Needed: the front and top cover of a welding head's wire spool, against rain and spatter. It wraps the edges of an upright 12 mm steel plate, 386 mm deep and 466 mm high; all positions count from that plate's upper front corner. The spool, 350 mm in diameter, has its centre 206 mm back and 180 mm down. A lifting ear 60 mm wide rises from the plate's top edge, centred 228 mm back. From the ear a bracket 50 mm wide, with an eye bolt, reaches 73 mm toward the door; its lowest point is 6.5 mm above the plate's top edge. The door's plane is 196 mm from the plate's spool side, and its lips pass outside the cover. A control box of about 6 kg hangs on the front by four M5 screws, 98 and 278 mm down: two enter the plate's edge, and two stand 88 mm toward the door. Another cover closes rear and underside. 12 a year.

Front and top can be one sheet with a single bend, which leaves no joint where rain falls, except at the notch for the lifting ear. It is laser-cut from 2 mm DC01, folded with a 2 mm inside radius, and then powder-coated.

The band is 208 mm wide: the plate's 12 mm plus 196 mm to the door. It measures 470 mm down the front and 390 mm along the top, so it laps over the edges of the other cover. The spool's rim stays 5 mm below the top sheet.

One M5 screw in the front and two in the top hold it to the plate's edges, through 5.5 mm holes. A notch 61 mm wide, open to the side, lets the cover slip past the lifting ear. Its play leaves a slit 0.5 mm wide and 61 mm long on the ear's spool side, and rain would run through it into the case. So a 3 mm bead of neutral-curing silicone is laid along the ear's foot there, and round both corners, before the cover is pushed home; the notch's edge then presses it into the slit. Whoever takes the cover off must lay a new bead. For the control box, two 5.5 mm holes let screws through into the solid plate. The other two are 6.4 mm, for clinch nuts, because 2 mm sheet is too thin for an M5 thread. The box's middle lies midway between the two pairs, so each bears about half of the weight, some 30 N, and the sheet passes its half on to the plate.

The part in FreeCAD (millimetres):

```python
"""Case front. The plate's upper front corner is y = -428, z = 993, and its spool side x = 68; y runs back, z up, and the door lies toward -x."""

import math
import FreeCAD as App
import Part
from FreeCAD import Vector

CHAIN_Y = -200
MAIN_X, MAIN_T = 68, 12
MAIN_OUT = MAIN_X + MAIN_T
SHEET = 2
CASE_X, CASE_Y, CASE_Z = -128, (-430, -40), (525, 995)
CASE_SCREWS = {"front": (630,), "top": (-380, -90)}
EAR_WIDE = 60
BOX_AT = (30, CASE_Y[0], 680)
BOX_SCREWS = [(x, z) for x in (-44, MAIN_X + MAIN_T / 2 - BOX_AT[0]) for z in (35, 215)]
CLEAR = {3: 3.4, 4: 4.5, 5: 5.5, 6: 6.6, 8: 9, 10: 11, 12: 13.5}
CLINCH = {5: (6.4, 8.7, 2), 6: (8.7, 11, 4)}  # shank, body, height
Y = Vector(0, 1, 0)
Z = Vector(0, 0, 1)


def about(middle, size):
    return middle - size / 2, middle + size / 2


def slab(x, y, z):
    return Part.makeBox(x[1] - x[0], y[1] - y[0], z[1] - z[0], Vector(x[0], y[0], z[0]))


def sink(places, way, d, depth):
    return [Part.makeCylinder(d / 2, depth, p, way) for p in places]


def case_screws(side):
    """Heads of the screws that hold the spool case on the main plate's edges, and the way that they face."""
    x = MAIN_X + MAIN_T / 2
    if side == "front":
        return [Vector(x, CASE_Y[0], v) for v in CASE_SCREWS[side]], -Y
    return [Vector(x, v, CASE_Z[1]) for v in CASE_SCREWS[side]], Z


def box_screws():
    return [Vector(*BOX_AT) + Vector(x, 0, z) for x, z in BOX_SCREWS]


(y0, y1), (z0, z1) = CASE_Y, CASE_Z


def point(y, z):
    return Vector(CASE_X, y, z)


def bend(r):
    """Points at the start, middle and end of the bend, from the front up to the top."""
    y, z = y0 + 2 * SHEET, z1 - 2 * SHEET
    s = r * math.sqrt(0.5)
    return point(y - r, z), point(y - s, z + s), point(y, z + r)


outer, inner = bend(2 * SHEET), bend(SHEET)
profile = Part.Wire([
    Part.makeLine(point(y0, z0), outer[0]),
    Part.Arc(*outer).toShape(),
    Part.makeLine(outer[2], point(y1, z1)),
    Part.makeLine(point(y1, z1), point(y1, z1 - SHEET)),
    Part.makeLine(point(y1, z1 - SHEET), inner[2]),
    Part.Arc(inner[2], inner[1], inner[0]).toShape(),
    Part.makeLine(inner[0], point(y0 + SHEET, z0)),
    Part.makeLine(point(y0 + SHEET, z0), point(y0, z0)),
])
part = Part.Face(profile).extrude(Vector(MAIN_OUT - CASE_X, 0, 0))

cuts = []
for side in ("front", "top"):
    heads, way = case_screws(side)
    cuts += sink(heads, -way, CLEAR[5], SHEET)
cuts.append(slab((MAIN_X - 0.5, MAIN_OUT), about(CHAIN_Y, EAR_WIDE + 1), (z1 - SHEET, z1)))  # silicone fills the slit that this leaves at the ear
cuts += sink(box_screws()[:2], Y, CLINCH[5][0], SHEET)
cuts += sink(box_screws()[2:], Y, CLEAR[5], SHEET)

result = part.cut(cuts)
Part.show(result)
```
